A linear actuator raises a robot arm. Its lower end is pinned between two upright cheeks on a turntable; this is the right-hand one. Datum: x to the rear from the pin, y outward from the actuator's middle, z up from the turntable.

- 6 mm pin at z = 146. The actuator's eye is 20 mm wide, and the cheek's inner face lies at y = 10.5.
- Three M5 screws come up through the turntable at x = -3, 12 and 27, y = 25.
- The actuator's 1,500 N is shared equally by the two cheeks. It acts vertically with the arm up, and almost level toward the front with the arm out.
- The actuator's body swings from upright to 82° forward. Its end face stays 12 mm from the pin's axis.
- Outdoor use. One a year.

The hard case is the arm stretched out: 750 N pulls the top of the cheek forward at 146 mm height. The cheek is therefore a plate standing in the direction of the pull, 44 mm wide at the bottom and tapering to 21 mm at the pin. Just above the foot the stress is 750 × 138 / (4 × 44² / 6) = 80 MPa, less than a quarter of the yield of S355.

The cheek stands on a flat foot of the same steel, 8 mm thick and from y = 6 to y = 33. It is welded to the foot along both sides with 4 mm fillets, and the foot reaches 4.5 mm inside the cheek to make room for the inner one. The foot runs 34 mm behind the pin but only 10 mm ahead, because a forward pull lifts its rear end. The top is rounded with 9 mm radii and stays within 10 mm of the pin's axis to the front and above, so the actuator's body swings past.

The forward pull also sets the foot's thickness. Its rear screw holds 750 × 146 × 37 / (7² + 22² + 37²) = 2,130 N. From the nut's edge to the cheek's middle is 8.5 mm, so the 14.5 mm of foot that belongs to this screw is bent with 2,130 × 8.5 / (14.5 × 8² / 6) = 117 MPa, a third of the yield of 355 MPa. A foot folded from the cheek's own 4 mm sheet would see four times as much, 470 MPa, and stay bent.

Two things are asked of the neighbours' designers. The screws must be 25 mm long instead of 20 mm, because turntable, foot and lock nut together take 6 + 8 + 6.2 = 20.2 mm. The left-hand cheek takes the same pull, so it needs the same foot.

Cheek and foot are laser-cut with their holes, then welded with the cheek held square to the foot. Zinc plating comes last.

CAD program (CadQuery, mm):

```python
"""Pedestal right. Here y is up from the turntable and z points inward: the cheek's inner face, at y = 10.5 in the brief, lies at z = 4."""

import cadquery as cq

THICK = 4
PEDESTAL_H = 146
FORK_Y = 10.5
PEDESTAL_SCREWS = (-3, 12, 27)
PEDESTAL_SCREW_Y = 25
FOOT_T = 8  # 4 mm would yield under the forward pull
FOOT_Y = (6, 33)  # from the actuator's middle; the inner edge leaves room for a weld
CLEAR = {3: 3.4, 4: 4.5, 5: 5.5, 6: 6.6}


def make_pedestal_right():
    """A cheek welded on a flat foot. The cheek's inner face lies on z = THICK, and z points inward."""
    inner, outer = [THICK + FORK_Y - y for y in FOOT_Y]
    screw_z = THICK + FORK_Y - PEDESTAL_SCREW_Y

    cheek = (
        cq.Workplane("XY")
        .polyline([(-10, FOOT_T), (34, FOOT_T), (34, 14), (9, PEDESTAL_H + 9), (-10, PEDESTAL_H + 9)])
        .close()
        .extrude(THICK)
        .edges("|Z and >Y")
        .fillet(9)
    )
    foot = (
        cq.Workplane("XZ")
        .moveTo(-10, outer)
        .rect(44, inner - outer, centered=False)
        .extrude(-FOOT_T)
        .edges("|Y and <Z")
        .fillet(3)
    )
    pivot = cq.Workplane("XY").center(0, PEDESTAL_H).circle(6.2 / 2).extrude(THICK)
    screws = (
        cq.Workplane("XZ")
        .pushPoints([(x, screw_z) for x in PEDESTAL_SCREWS])
        .circle(CLEAR[5] / 2)
        .extrude(-FOOT_T)
    )
    return cheek.union(foot).cut(pivot).cut(screws)


result = make_pedestal_right()
```
